Sealed housing for the lift shaft on a pipe crawler's lid; 200 a year. Origin: shaft axis, middle plane; x across, y back, z up.
- Shaft 12 mm along x; links start at x ±20.5. Each side takes a 12×15×4 bush, an X-ring (2 mm gland) and a 12×16×3 wiper seal.
- Toothed sector, 19.5 mm tip radius, swings below the shaft to level both ways; it and a 21 mm potentiometer fill x −10 to 9.9. A 3 mm cross pin at x 1.5 is driven in along y after the shaft.
- Lid: recess 38.2 × 94.4, floor z −10; opening 26.2 × 63.4; cord seal on a 31.6 × 81.6 line, all centred. M3 screws from below at (−7, ±36), (7, 36); 5 mm cable hole at (7.5, −36), leaving forward through an M8 gland.
- Screw drive hangs at z −16: M2.5 at x ±10.5, y −27.8 and 26.5; its lips push 444 N on faces at y ±30.5.
- Strap clamp on top: M3 at (±14, 32).
- 1 bar either way: gas inside, sewage outside.

The links leave 41 mm between them and the moving parts need 20, so the side walls decide this part. I make it 38 mm wide with a 20 mm well. Each 9 mm wall holds exactly the wiper (3 mm), X-ring (2 mm) and bush (4 mm) in line.

It is milled from aluminium and black anodised. The well opens downward, so the sector goes in from below and no joint is added on the wet side. Its roof clears the potentiometer by 0.8 mm and is 2.7 mm thick; at 1 bar over 20 mm that is about 3 MPa.

A neck, 26 × 61 mm, reaches through the lid. Its end faces take the drive's 444 N, so the small screws aren't loaded in shear. The foot around it covers the lid's cord seal.

A hole from the back face lines up with the cross pin; a sealing M5 screw closes it afterwards. The cable turns inside the front end, from the lid's hole to the gland.

The part in build123d (millimetres):

```python
"""Lift housing, in the crawler's frame: the shaft axis lies at y = 50, z = 117."""

import math
from build123d import *

THREAD_PITCH = {1.6: 0.35, 2: 0.4, 2.5: 0.45, 3: 0.5, 4: 0.7, 5: 0.8, 6: 1, 8: 1.25, 13: 1, 16: 1.5, 20: 1.5}
DRILL_POINT = 140
LEAD_IN = 0.5
SEAL_CONE = (0.3, 0.8)  # rise and length of the cone over which a seal slides onto its shaft
AXLE_D = 12
LIFT_POSE = 31
SHAFT_Y = 50
SHAFT_Z = 117
HOUSING_HALF, HOUSING_Y, HOUSING_SEAT, HOUSING_TOP, HOUSING_R = 19, (6, 94), 107, 131, 4
NECK_HALF, NECK_Y, NECK_BOTTOM, WELL_HALF, WELL_Y, WELL_TOP = 13, (19.5, 80.5), 101, 10, (26, 74), 128.3
HOUSING_SCREWS = [(-7, 14), (-7, 86), (7, 86)]
LEAD_WAY = (7.5, 14)
BASE_GLAND = (11, HOUSING_Y[0], 119)
LIFT_BUSH, LIFT_WIPER = (AXLE_D, 15, 4), (AXLE_D, 16, 3)
RACK_MODULE = 1.5
SECTOR_TEETH = 24
SECTOR_PIN_X = 1.5
SECTOR_R = RACK_MODULE * SECTOR_TEETH / 2
NUT_L = 29
LIFT_STOP = 66
NUT_TRAVEL = [round(SECTOR_R * math.radians(angle - LIFT_POSE), 2) for angle in (0, LIFT_STOP)]  # of the screw drive's nut, forward from where it stands with the links raised 31 degrees
NUT_ROOM = (SHAFT_Y - NUT_TRAVEL[1] - NUT_L / 2, SHAFT_Y - NUT_TRAVEL[0] + NUT_L / 2)  # its ends are the lift's hard stops
FRAME_SCREWS = [(s * 10.5, y) for y in (NUT_ROOM[0] - 2.3, NUT_ROOM[1] + 2.3) for s in (-1, 1)]
CLAMP_SCREW_X = 14
REAR_CLAMP_Y = 82
WAY_D = 5
UP = (0, 0, 1)
DOWN = (0, 0, -1)
LEFT = (1, 0, 0)
BACK = (0, 1, 0)
FRONT = (0, -1, 0)
CUT = Mode.SUBTRACT


def at(point, way=UP, x=None):
    """The place at a point whose z axis runs along way."""
    return Plane(point, x_dir=x, z_dir=way).location


def outline(*corners):
    """A polygon; a corner (x, y, r) is rounded."""
    face = Face(Wire.make_polygon([c[:2] for c in corners]))
    for x, y, r in (c for c in corners if len(c) == 3):
        face = face.fillet_2d(r, [face.vertices().sort_by_distance((x, y, 0))[0]])
    return face


def oblong(x0, x1, y0, y1, r=0):
    return outline(*[(x, y, r) if r else (x, y) for x, y in ((x0, y0), (x1, y0), (x1, y1), (x0, y1))])


def prism(face, axis, start, end, mode=Mode.ADD):
    """Extrudes a sketch along an axis. Its x and y are y and z for "x", x and z for "y"."""
    plane = {"x": Plane.YZ.offset(start), "y": Plane.XZ.offset(-start), "z": Plane.XY.offset(start)}[axis]
    extrude(plane.location * face, end - start, dir={"x": LEFT, "y": BACK, "z": UP}[axis], mode=mode)


def holes(points, way, profile):
    """Cuts holes of the profile (radius, depth) at points of a face that looks along way."""
    corners = [(0, 0), *profile] + [(0, profile[-1][1])] * bool(profile[-1][0])
    cutter = Solid.revolve(Face(Wire.make_polygon([(r, 0, -depth) for r, depth in corners])), 360, Axis.Z)
    add([at(p, way) * cutter for p in points], mode=CUT)


def drill_point(d, depth):
    return [(d / 2, depth), (0, depth + d / 2 / math.tan(math.radians(DRILL_POINT / 2)))]


def drilled(points, way, d, depth, blind=False):
    holes(points, way, [(d / 2, 0), *(drill_point(d, depth) if blind else [(d / 2, depth)])])


def bored(points, way, d, depth):
    """A seat with a lead-in."""
    holes(points, way, [(d / 2 + LEAD_IN, 0), (d / 2, LEAD_IN), (d / 2, depth)])


def tapped(points, way, size, depth):
    """A blind thread; the tap drill goes 1.6 pitches deeper."""
    core = size - THREAD_PITCH[size]
    holes(points, way, [(size / 2, 0), (size / 2, depth), (core / 2, depth), *drill_point(core, depth + 1.6 * THREAD_PITCH[size])])


(front, back), gland, rise = HOUSING_Y, LIFT_BUSH[1] / 2, SEAL_CONE[0]
with BuildPart() as housing:
    prism(outline((front, HOUSING_SEAT), (back, HOUSING_SEAT), (back, HOUSING_TOP, HOUSING_R), (front, HOUSING_TOP, HOUSING_R)), "x", -HOUSING_HALF, HOUSING_HALF)
    prism(oblong(-NECK_HALF, NECK_HALF, *NECK_Y, 2.2), "z", NECK_BOTTOM, HOUSING_SEAT)
    prism(oblong(-WELL_HALF, WELL_HALF, *WELL_Y, 5.2), "z", NECK_BOTTOM, WELL_TOP, CUT)
    for s in (1, -1):
        bored([(s * HOUSING_HALF, SHAFT_Y, SHAFT_Z)], (s, 0, 0), *LIFT_WIPER[1:])
        holes([(s * (HOUSING_HALF - LIFT_WIPER[2]), SHAFT_Y, SHAFT_Z)], (s, 0, 0), [(gland + rise, 0), (gland, rise), (gland, HOUSING_HALF - LIFT_WIPER[2])])  # bush and X-ring, with a lead-in
    holes([(SECTOR_PIN_X, back, SHAFT_Z)], BACK, [(2.5, 0), (2.5, 7.3), (2.1, 7.3), (2.1, back - WELL_Y[1])])  # the sector's pin goes in here; an M5 screw plugs it
    tapped([(x, y, NECK_BOTTOM) for x, y in FRAME_SCREWS], DOWN, 2.5, 4.7)
    tapped([(x, y, HOUSING_SEAT) for x, y in HOUSING_SCREWS], DOWN, 3, 7)
    tapped([(s * CLAMP_SCREW_X, REAR_CLAMP_Y, HOUSING_TOP) for s in (-1, 1)], UP, 3, 6.6)
    drilled([(*LEAD_WAY, HOUSING_SEAT)], DOWN, WAY_D, BASE_GLAND[2] + 3 - HOUSING_SEAT, blind=True)
    tapped([BASE_GLAND], FRONT, 8, 7)

result = housing.part
```
